After landing, a survey drone's pilot must reach the battery plug at once, with bare hands. This hatch covers it.

- Datum: x aft from the nose, y right, z up.
- Opening: across the hull's top, with sills at z 272 and rear edge at x 403. The front edge, shared with another hatch, slants in side view from (305, 272) to (268, 376).
- Hull: half width 106 and crown z 355 at x 320; 108 and 357 at x 450. The hatch continues this surface.
- Support: a ledge reaches 4 mm inside the sills and rear edge.
- Catches: three 10 x 3 mm magnets face upward at (391, 0, 351) and (330, ±92, 282).
- Load: at 90 km/h, suction of about 9 N over the whole hatch.
- Weather: dry, up to 40 °C, in sun.
- Volume: 100 a year.

Screws would need a tool, so three magnets hold this hatch against the three in the hull. Suction asks about 3 N of each; their pull is still to be tested.

The lid is a 1.2 mm shell of sintered PA12 that follows the hull. Its edge stands 0.4 mm inside the opening's outline all round, so it lies flush without binding. It needs no mould, and the magnet seats grow from the shell.

The magnets sit in 10.1 mm pockets, 3 mm deep, in 13 mm bosses. The rear boss hangs straight from the crown. The side magnets lie below the sloping flanks, so short arms join their bosses to the shell. All three pairs meet on level faces and part when the hatch is lifted straight up.

A 25 mm finger hole goes through each flank, centred at x 357, z 300, so that both hands can lift the hatch. A 10 mm round notch in the rear edge would be plainer, but gives a fingertip no hold: it reaches 5 mm in from the opening's edge, and the ledge behind it fills 4 mm of that, which leaves a 1 mm slit. The holes stay 11.5 mm above the sills' ledge. The hatch is printed standing on its length, then filled and painted.

The model, in build123d:

```python
"""Battery hatch. Lifts off its three magnets by hand, so that the batteries' plug is pulled without a tool."""

import math
from bisect import bisect
from functools import cache
from build123d import *

HULL_WALL = 1.2
GAP = 0.4
LEDGE = 4
BOND = 0.1
DRAFT = math.tan(math.radians(1.5))  # of the hull's halves, which part on the centre plane
HULL = ((0, 9, 213, 231, 2), (15, 22, 202, 251, 2), (50, 45, 182, 281, 2.1), (110, 69, 156, 310, 2.2), (200, 92, 132, 338, 2.4), (320, 106, 120, 355, 2.5), (450, 108, 119, 357, 2.55),
        (600, 100, 125, 346, 2.65), (750, 85, 138, 321, 2.7), (900, 66, 158, 296, 2.7), (1000, 55, 170, 292, 2.7), (1100, 48, 181, 302, 2.7), (1200, 44, 190, 311, 2.8), (1280, 40, 198, 306, 2.6), (1355, 35, 205, 275, 2))
HATCH_SEAM, SEAM_SILL, WINDOW_CORNER = ((305, 272), (268, 376)), 280, 10.5
SEAM_WAY = Vector(HATCH_SEAM[1][0] - HATCH_SEAM[0][0], 0, HATCH_SEAM[1][1] - HATCH_SEAM[0][1]).normalized()
TOP_OPENING = ((28, 342, 0), (94, 254), (HATCH_SEAM[0][0] + (SEAM_SILL - HATCH_SEAM[0][1]) * SEAM_WAY.X / SEAM_WAY.Z, SEAM_SILL, 0), HATCH_SEAM[0], (403, 272), (403, 376, 0), (28, 376, 0))
HATCH_CATCHES, MAGNET = ((86, 0, 291.5), (391, 0, 351), (330, -92, 282), (330, 92, 282)), (10, 3)  # the last three hold the battery hatch
FINGER_HOLES = (357, 300, 25)  # x, z, diameter, through both flanks, clear of the ledge
HATCH_SLOT = 2
X, Y, Z = Vector(1, 0, 0), Vector(0, 1, 0), Vector(0, 0, 1)
CUT, SIDES = Mode.SUBTRACT, (-1, 1)


def slab(x0, x1, y0, y1, z0, z1):
    return Solid.make_box(abs(x1 - x0), abs(y1 - y0), abs(z1 - z0), Plane((min(x0, x1), min(y0, y1), min(z0, z1))))


def rod(at, way, d, start, end):
    """A cylinder on the line through at, from start to end along way."""
    way = Vector(way).normalized()
    return Solid.make_cylinder(d / 2, abs(end - start), Plane(Vector(at) + way * min(start, end), z_dir=way))


def side_outline(corners, radius=0, grow=0):
    """A face in side view. A corner is x, z, and may give its own radius; radii over 5 grow with the outline."""
    with BuildSketch(Plane.XZ) as outline:
        with BuildLine():
            Polyline(*(c[:2] for c in corners), close=True)
        make_face()
        if grow:
            offset(amount=grow, kind=Kind.INTERSECTION)
        for x, z, *own in corners:
            if size := own[0] if own else radius:
                fillet(outline.vertices().sort_by_distance((x, z, 0))[0], max(size + grow * (size > 5), 1))
    return outline.sketch.face()


def side_prism(corners, y0, y1, radius=0, grow=0):
    """An outline in side view, drawn across the aircraft."""
    return Solid.extrude(Pos(0, min(y0, y1)) * side_outline(corners, radius, grow), Y * abs(y1 - y0))


def slot(plane, length, width, start, end):
    with BuildPart() as prism:
        with BuildSketch(plane.offset(start)):
            SlotOverall(length, width)
        extrude(amount=end - start)
    return prism.part


def way_of(place, axis=Z):
    return (place * Pos(axis)).position - place.position


def row_at(rows, x):
    """The sizes at x, on curves that pass through the rows and never overshoot them."""
    run = lambda v: math.sqrt(v - rows[0][0] + 3)
    steps = [run(b[0]) - run(a[0]) for a, b in zip(rows, rows[1:])]
    rates = [[(v - u) / h for u, v in zip(a[1:], b[1:])] for a, b, h in zip(rows, rows[1:], steps)]
    slopes = [rates[0], *([2 * p * q / (p + q) if p * q > 0 else 0 for p, q in zip(a, b)] for a, b in zip(rates, rates[1:])), rates[-1]]
    k = min(max(bisect([r[0] for r in rows], x) - 1, 0), len(steps) - 1)
    h, t = steps[k], (run(x) - run(rows[k][0])) / steps[k]
    return [(1 + 2 * t) * (1 - t) ** 2 * a + t * (1 - t) ** 2 * h * p + t * t * (3 - 2 * t) * b + t * t * (t - 1) * h * q for a, b, p, q in zip(rows[k][1:], rows[k + 1][1:], slopes[k], slopes[k + 1])]


def sizes_at(rows, x, inset=0):
    """Half width, underside, top, fullness and widest line of the section at x, inset from its outside."""
    here, ahead = row_at(rows, x), row_at(rows, x + 1)
    half, low, high = (here[i] + way * inset * math.hypot(1, ahead[i] - here[i]) for i, way in enumerate((-1, 1, -1)))
    squarer = inset / (half + (high - low) / 2) * 2 * (1 - 2 ** (1 / here[3] - 0.5)) / math.log(2) * (rows is HULL)  # keeps a formed wall even round the corners
    return half, low, high, 1 / (1 / here[3] - squarer), here[4] if len(here) > 4 else (low + high) / 2


def girth(rows, x, inset=0, count=24):
    """Points round the section at x, from the right side over the top and back to the first."""
    (half, low, high, n, mid), points = sizes_at(rows, x, inset), []
    for k in range(count + 1):
        c, s = math.cos(2 * math.pi * k / count), math.sin(2 * math.pi * k / count)
        r = (abs(c) ** n + abs(s) ** n) ** (-1 / n)
        lean = DRAFT * half * r * abs(c) * (rows is HULL)
        points.append(Vector(x, half * r * c, mid + ((high - mid if s > 0 else mid - low) - lean) * r * s))
    return points


def section(rows, x, inset=0):
    points = girth(rows, x, inset)
    return Wire([Edge.make_spline(p, [Z * (p[1].Z - p[0].Z), Z * (p[-1].Z - p[-2].Z)], parameters=list(range(13)), scale=False) for p in (points[:13], points[12:])])


def stations(rows, x0, x1):
    """The sections crowd toward the nose."""
    a, b = (math.sqrt(x - rows[0][0] + 3) for x in (x0, x1))
    count = max(round((b - a) * (1.5 if rows is HULL and x1 > 200 else 2.5)), round((x1 - x0) / 18) * (x0 > 1000), 7)
    return [(a + (b - a) * k / count) ** 2 - 3 + rows[0][0] for k in range(count + 1)]


@cache
def body(rows, x0, x1, inset=0):
    """The fuselage or a pod from x0 to x1, inset from its outside."""
    return Solid.make_loft([section(rows, x, inset) for x in stations(rows, x0, x1)])


class Cover:
    """A flush cover on a ledge. skin(inset) is the body that it lies in and outline(grow) its edge; each screw is the place where the cover's boss meets its post, with z outward.
    The last screws, as many as slotted says, stand in slots along x."""

    def __init__(self, skin, wall, outline, screws=(), fixing="tapping", slotted=0):
        self.skin, self.wall, self.outline, self.screws, self.slotted = skin, wall, outline, screws, slotted
        self.boss, self.clear, self.head, self.pilot, self.deep = {"tapping": (7, 2.4, 4.6, 1.7, 6), "insert": (11, 3.4, 6.2, 4, 7.5), "magnet": (MAGNET[0] + 3, 0, 0, MAGNET[0] + BOND, MAGNET[1])}[fixing]
        self.heads = [s * Pos(0, 0, 1.5) for s in screws]

    def round(self, d, start, end):
        return [rod(s.position, way_of(s), d, start, end) for s in self.screws]

    def screw_ways(self, d, start, end):
        plain = len(self.screws) - self.slotted
        return self.round(d, start, end)[:plain] + [slot(Plane(s.position, X, way_of(s)), d + HATCH_SLOT, d, start, end) for s in self.screws[plain:]]

    def frame(self):
        """What the frame under the skin gains: the ledge and the posts."""
        return [self.outline(3.5) - self.skin(self.wall + 1.3), *self.round(self.boss + 3.4, -self.deep - 1, 20)]

    def opening(self):
        """What it loses."""
        window = self.outline(-LEDGE).cut(*self.round(self.boss + 3, -40, 40)) if self.screws else self.outline(-LEDGE)
        return [[window], self.round(self.boss + 0.6, 0, 20) + self.round(self.pilot, -self.deep, 1)]

    def lid(self, lugs=(), holes=()):
        with BuildPart() as room:
            add(self.skin(self.wall))
            add([*self.round(self.boss, 0, 20), *lugs], mode=CUT)
        with BuildPart() as lid:
            add(self.outline(-GAP).fuse(*lugs) if lugs else self.outline(-GAP))
            add(self.skin(0), mode=Mode.INTERSECT)
            add(room.part, mode=CUT)
            add([*(self.screw_ways(self.clear, -1, 2) + self.screw_ways(self.head, 1.5, 20) if self.head else self.round(self.pilot, -1, self.deep)), *holes], mode=CUT)
        return lid.part


front_skin = lambda inset: body(HULL, 30, 420, inset)
beside_seam = lambda way, grow: Location(Plane((HATCH_SEAM[0][0], 0, HATCH_SEAM[0][1]), Y, Y.cross(SEAM_WAY))) * slab(-150, 150, -300, 300, -way * grow, way * 350)
top_opening = lambda grow: side_prism(TOP_OPENING, -130, 130, WINDOW_CORNER if grow <= 0 else 4, grow)
nose_hatch, battery_hatch = (Cover(front_skin, HULL_WALL, lambda grow, way=way: top_opening(grow) & beside_seam(way, grow), [Pos(at)], "magnet") for way, at in zip(SIDES, HATCH_CATCHES))

lugs = [tool for x, y, z in HATCH_CATCHES[2:] for tool in (rod((x, y, z), Z, battery_hatch.boss, 0, 10), slab(x - 4, x + 4, y, y * 1.3, z + 5, z + 10))]
x, z, d = FINGER_HOLES

result = battery_hatch.lid(lugs, [*(rod(at, Z, battery_hatch.pilot, -1, MAGNET[1]) for at in HATCH_CATCHES[2:]), rod((x, 0, z), Y, d, -130, 130)])
```
